Rear wall of the oil sump in a tracked machine's hull. Datum: x forward from the machine's middle, heights from the floor.

- Welds oil-tight between hull sides 164 mm apart, to the hull floor (top at 100) and to the tank floor (underside at 350).
- Inside, it must clear a pump (x −394 to −298, lowest point 237), its strainer (back to x −416, heights 249 to 285) and the bell housing that carries it (back to x −420, from height 329 up).
- Outside, it must clear two hydraulic motors, 92 mm across, on an axis at x −342, height 155, the 104 mm holes round them in the hull sides, and a 44 mm hose hole at x −475, height 238.
- Hold as much oil as the space allows.
- Pressure: up to 0.35 bar from the breather valve, plus the oil's head.
- 150 a year.

The pump hangs right above the motors, so a straight wall can't pass both. The wall steps instead: down at x −440, forward along a shelf at height 216, and down again at x −275. That leaves 16 mm behind the bell housing, 20 mm behind the strainer, 17 under the pump, 15 over the motors and 21 in front of them, and keeps the oil above the motors in use. The holes round the motors come closer to the seam: 9 mm under the shelf and 15 behind the step.

It is one laser-cut strip of 4 mm S235 with two bends, 164 mm wide. Three separate plates would add two more seams to leak. The inside bend radius is 5 mm.

At 0.375 bar the widest flat sees about 0.0375 × 164² / (2 × 4²) = 32 MPa, so the thickness serves continuous welding more than strength. Mild steel folds and welds easily, and the edges stay plain for a seam all round.

CAD program (CadQuery, mm):

```python
"""Sump back, in side view: X forward from the machine's middle, Y up from the floor, width along Z."""

import cadquery as cq

TUB_W = 180
TUB_T = 8
TUB_LOW = 90
TUB_TOP = 350
FLOOR_T = 10
TUB_IN = TUB_W - 2 * TUB_T
TANK_FLOOR_T = 4
SUMP_REAR = -440
SUMP_STEP = -275
SUMP_SHELF = 216
BEND = 5

wall = (
    cq.Workplane("XY")
    .polyline(
        [
            (SUMP_REAR, TUB_TOP),
            (SUMP_REAR, SUMP_SHELF),
            (SUMP_STEP, SUMP_SHELF),
            (SUMP_STEP, TUB_LOW + FLOOR_T),
            (SUMP_STEP + TANK_FLOOR_T, TUB_LOW + FLOOR_T),
            (SUMP_STEP + TANK_FLOOR_T, SUMP_SHELF + TANK_FLOOR_T),
            (SUMP_REAR + TANK_FLOOR_T, SUMP_SHELF + TANK_FLOOR_T),
            (SUMP_REAR + TANK_FLOOR_T, TUB_TOP),
        ]
    )
    .close()
    .extrude(TUB_IN / 2, both=True)
)

# the two bends, inside and outside
for x, y, r in [
    (SUMP_REAR + TANK_FLOOR_T, SUMP_SHELF + TANK_FLOOR_T, BEND),
    (SUMP_REAR, SUMP_SHELF, BEND + TANK_FLOOR_T),
    (SUMP_STEP, SUMP_SHELF, BEND),
    (SUMP_STEP + TANK_FLOOR_T, SUMP_SHELF + TANK_FLOOR_T, BEND + TANK_FLOOR_T),
]:
    wall = wall.edges(cq.selectors.NearestToPointSelector((x, y, 0))).fillet(r)

result = wall
```
